A serving tray slides in and out on a profile rail. This piece carries the rail inside a cooking machine's console.

Requirements, measured from the front post's inner face:
- It spans two 40 mm square posts whose inner faces are 460 mm apart, and is as wide as they are.
- On top lies a rail 15 mm wide and 400 mm long. Its seven M4 screws stand at 50 mm and then every 60 mm, and reach 4.3 mm below the rail's foot.
- The loaded tray overhangs to one side and puts 20 N m across the rail, at any place along it.
- A motor bracket is welded to the right side between 172 and 272 mm.
- Damp air, no direct spray.
- 200 pieces a year.

The rail's screws decide the wall. Tipping across a foot 15 mm wide, 20 N m pulls with 20 / 0.0075 = 2,670 N, and with a screw every 60 mm one of them may take nearly all of it. A 1.5 mm wall would hold two turns of M4 thread. A 4 mm wall holds nearly six, and the screws' 4.3 mm of reach uses all of it.

So the beam is 40 × 40 × 4 mm square tube in 304 stainless, sawn to 460 mm to fit between the posts and be welded to them. Seven M4 threads are tapped straight into the top wall, and no nuts have to be reached inside the tube. Twisting is no concern: 20 N m gives about 2 MPa of shear in this closed section.

CAD program (FreeCAD, mm):

```python
"""Tray beam, drawn along z from the front post's inner face; +x is its top, and +y its right side."""

import FreeCAD as App
import Part
from FreeCAD import Vector

X = Vector(1, 0, 0)

TUBE = 40
BEAM_WALL = 4
UPRIGHT_Y = (160, 660)
CONSOLE_RAIL_L = UPRIGHT_Y[1] - UPRIGHT_Y[0] - TUBE
TRAY_RAIL_SCREW_Y = [230 + 60 * k for k in range(7)]


def rounded_bar(size, radius, length):
    bar = Part.makeBox(size, size, length, Vector(-size / 2, -size / 2, 0))
    corners = [e for e in bar.Edges if e.BoundBox.ZLength > length / 2]
    return bar.makeFillet(radius, corners)


length = CONSOLE_RAIL_L
holes = [y - UPRIGHT_Y[0] - TUBE / 2 for y in TRAY_RAIL_SCREW_Y]
d = 4
wall = BEAM_WALL
reach = 5

p = rounded_bar(TUBE, 2 * wall, length)
p = p.cut(rounded_bar(TUBE - 2 * wall, wall, length))
for z in holes:
    p = p.cut(Part.makeCylinder(d / 2, 2 * reach, Vector(TUBE / 2 - reach, 0, z), X))

result = p
Part.show(result)
```
